Long member at each side of the frame under a tipping box. Positions are from its hinge end, and heights from its underside.

- Four cross tubes, 40 mm square, butt against its inner face at 70, 280, 703 and 965. Their tops and undersides must be flush with it, as a flat deck lies on top.
- A hinge boss of 32 diameter is joined underneath, centred at 25.
- On the right, a 12 mm pin is pushed through sideways. Its centre floats between 320, 22 high and 326, 17 high.
- On the left, a 21.8 mm pivot crosses at 323, 20 high, and is fixed in both walls.

When a full 300 kg load starts to lift, this member's share of the bending is 380 N m, near the cross tube at 280. Outdoor use, welded and painted. 300 a year; one drawing for both sides would help stores.

Flush cross tubes set the height at 40 mm, so I use 40 × 40 × 2 square tube in S235, sawn to length. It welds easily to its neighbours and is stiff in twist.

The length is 985 mm. That ends flush with the outer face of the last cross tube, and leaves 9 mm past the boss at the hinge end for its weld.

One 22 mm hole, drilled through both side walls at 323 and at mid-height, serves both sides. On the right the floating pin stays inside it, with about half a millimetre left at its worst position. On the left it takes the 21.8 mm pivot for welding.

The hole is close to the highest bending, but at mid-height it removes only 5% of the second moment. What remains gives a section modulus of about 3,290 mm³, so 380 N m makes 115 MPa, about half of yield.

The model, in CadQuery:

```python
"""Frame rail, drawn along x about its own middle: the hinge end is at x = 492.5 and the underside at z = -20.
RAIL_Y, RAIL_Z and PIN_WAY are measured from the centre of the hinge boss."""

import cadquery as cq

RAIL = 40
RAIL_Y = (-960, 25)
RAIL_Z = 16
RAIL_T = 2
PIN_WAY = (-298, RAIL_Z + RAIL / 2)
PIN_WAY_D = 22


def tube(w, h, wall, length):
    """Rectangular tube along x."""
    bore = cq.Workplane("XY").box(length, w - 2 * wall, h - 2 * wall).edges("|X").fillet(wall)
    return cq.Workplane("XY").box(length, w, h).edges("|X").fillet(2 * wall).cut(bore)


RAIL_WAY = PIN_WAY[0] - sum(RAIL_Y) / 2


def make_frame_rail():
    rail = tube(RAIL, RAIL, RAIL_T, RAIL_Y[1] - RAIL_Y[0])
    way = cq.Workplane("XZ").center(RAIL_WAY, 0).circle(PIN_WAY_D / 2).extrude(RAIL, both=True)
    return rail.cut(way)  # on the right for the floating pin, on the left for the welded pivot


result = make_frame_rail()
```
